An AC magnet loses its pull 120 times a second, and the 25 N of springs on our contactor would make it chatter. A closed conducting ring round part of each end pole delays the flux there and fills those gaps. Design that ring.

The pole is a stack of steel sheets, 20 mm thick, or 20.5 mm with one sheet too many. A slot runs across its face, centred 5.1 mm from the pole's outer side. It is 2.5 mm deep, 2.4 mm wide at the floor and 1.96 mm at the mouth. The ring has to enclose the steel between slot and outer side. It must stay below the pole face, which the armature strikes at every closing, and must never work loose.

Outside the pole, the housing wall is 2.3 mm away. The coil beside it is warm. Each magnet takes two, so we need 8,000 a year.

The ring works by the current induced in it, so its resistance must be low and it can have no joint. I blank it whole from 1.5 mm copper ETP. Brass would have more than three times the resistance. Copper is also soft enough to stake.

The opening is 21 × 4.2 mm, which passes over a stack with one sheet too many. All four bars are 1.8 mm wide as blanked. That width enters the slot's 1.96 mm mouth, and on the outer side it leaves 0.5 mm to the housing.

One long bar lies in the slot and is pressed down until it fills the undercut. It ends 1.2 mm high and 2.4 mm wide at the floor, wider than the mouth, so blows cannot shake it out. Staking only reshapes the bar: its section stays about 1.8 × 1.5 = 2.7 mm².

In a 2.5 mm slot the ring lies at least 1 mm below the pole face, so the armature never touches it.

CAD program (build123d, mm):

```python
"""Shading ring."""

from build123d import *

CUT = Mode.SUBTRACT
CENTRE = [(0, 0)]
DRAFT = 1
BRASS_T = 1.5
STACK = 20
STACK_ROOM = STACK + 1  # takes a stack with one sheet too many
SHADED = 4.2
RING_BAR = 1.8


def drafted(sketch, z0, z1, at=CENTRE, draft=DRAFT, mode=Mode.ADD):
    """Extrudes a sketch from z0 to z1, narrowing by the draft, at each place."""
    solid = Solid.extrude(sketch.face(), (0, 0, z1 - z0))
    if draft:
        sides = solid.faces().sort_by(Axis.Z)[1:-1]
        solid = solid.draft(sides, Plane.XY if z1 > z0 else Plane.YX, draft)
    with Locations(*at):
        add(Pos(0, 0, z0) * solid, mode=mode)


def slab(w, h, z0, z1, at=CENTRE, r=0, draft=DRAFT, mode=Mode.ADD):
    with BuildSketch() as plan:
        RectangleRounded(w, h, r) if r else Rectangle(w, h)
    drafted(plan.sketch, z0, z1, at, draft, mode)


def pocket(w, h, z0, z1, at=CENTRE, r=0, draft=DRAFT):
    slab(w, h, z0, z1, at, r, draft, CUT)


def dovetail(height):
    """The slot that a shading ring is staked in, with its floor on y = 0."""
    with BuildSketch() as slot:
        Trapezoid(RING_BAR + 0.6, height, 85, align=(Align.CENTER, Align.MIN))
    return slot.sketch


staked = True

with BuildPart() as part:
    slab(STACK_ROOM + 2 * RING_BAR, SHADED + 2 * RING_BAR, 0, BRASS_T, r=1.5, draft=0)
    pocket(STACK_ROOM, SHADED, 0, BRASS_T, r=0.5, draft=0)
    if staked:
        bar = -(SHADED + RING_BAR) / 2
        pocket(STACK, RING_BAR, 0, BRASS_T, [(0, bar)], draft=0)
        extrude(Plane.YZ * Pos(bar, 0) * dovetail(1.2), STACK / 2, both=True)

result = part.part
```
